In each of a camera gimbal's three motor joints, the rear bearing and a round circuit board need a seat that goes in after the motor. The housing has a 39 mm bore that ends on a narrow ledge, the datum. The bearing, 21 mm across, fills 0 to 5 mm above it and must be fixed while preloaded with 20 N; it takes up to 160 N sideways. A 22 mm magnet ring turns just above it, up to 6.8 mm. The board, 38.9 mm across with parts on its underside, belongs at 8 mm so that its sensor reads the magnet. Three winding leads come up 14.5 mm from the axis, 30° apart. The yearly number is 600.

This is a ring that centres the bearing in the housing and sets the board's height, so concentric turning from 6061-T6 suits it. The outside is 38.96 mm, a close slide in the bore, and it rests on the ledge. It must be bonded into the bore with retaining compound: the outer ring is preloaded toward the motor, so the balls push it and the carrier back with 20 N, off the ledge.

The bearing's bore is 21.03 mm and runs straight through, without a lip. The outer ring can then move until the 20 N preload is right and be bonded there. The bond area is about 330 mm², so the preload stresses it very little.

Above 5 mm the bore opens to 36.6 mm. That leaves a rim 1.2 mm thick which carries the board's edge at 8 mm and keeps clear of the magnet and the parts below the board. Three 2.5 mm holes pass the winding leads, which are potted in them. Inside the closed joint it needs no coating, only tumbling.

The model, in CadQuery:

```python
"""Bearing carrier. Holds the rear bearing, whose outer ring is bonded in under a preload of 20 N, and the driver board. The winding's sleeved ends are potted in its holes."""

import math
import cadquery as cq

bearing_d = 21
bearing_w = 5
bearing_lip = 1.5
bearing_seat = bearing_d + 0.03
board_d = 39
board_z = 26.5
rotor_l = 12
rear_bearing = bearing_lip + bearing_w + rotor_l


def polar(r, angle):
    return r * math.cos(math.radians(angle)), r * math.sin(math.radians(angle))


def spun(points):
    """Revolves a half section of (radius, z) about z."""
    return cq.Workplane("XZ").polyline(points).close().revolve(360, (0, 0, 0), (0, 1, 0))


carrier_r, carrier_h = board_d / 2 - 0.02, board_z - rear_bearing
carrier_bore = [(carrier_r - 1.2, carrier_h), (carrier_r - 1.2, bearing_w), (bearing_seat / 2 + 0.3, bearing_w), (bearing_seat / 2, bearing_w - 0.3), (bearing_seat / 2, 0)]
winding_ends, winding_hole = [polar(14.5, a) for a in (240, 270, 300)], 2.5

carrier = spun([*carrier_bore, (carrier_r - 0.3, 0), (carrier_r, 0.3), (carrier_r, carrier_h)])
carrier = carrier.cut(cq.Workplane("XY").pushPoints(winding_ends).circle(winding_hole / 2).extrude(bearing_w))

result = carrier
```
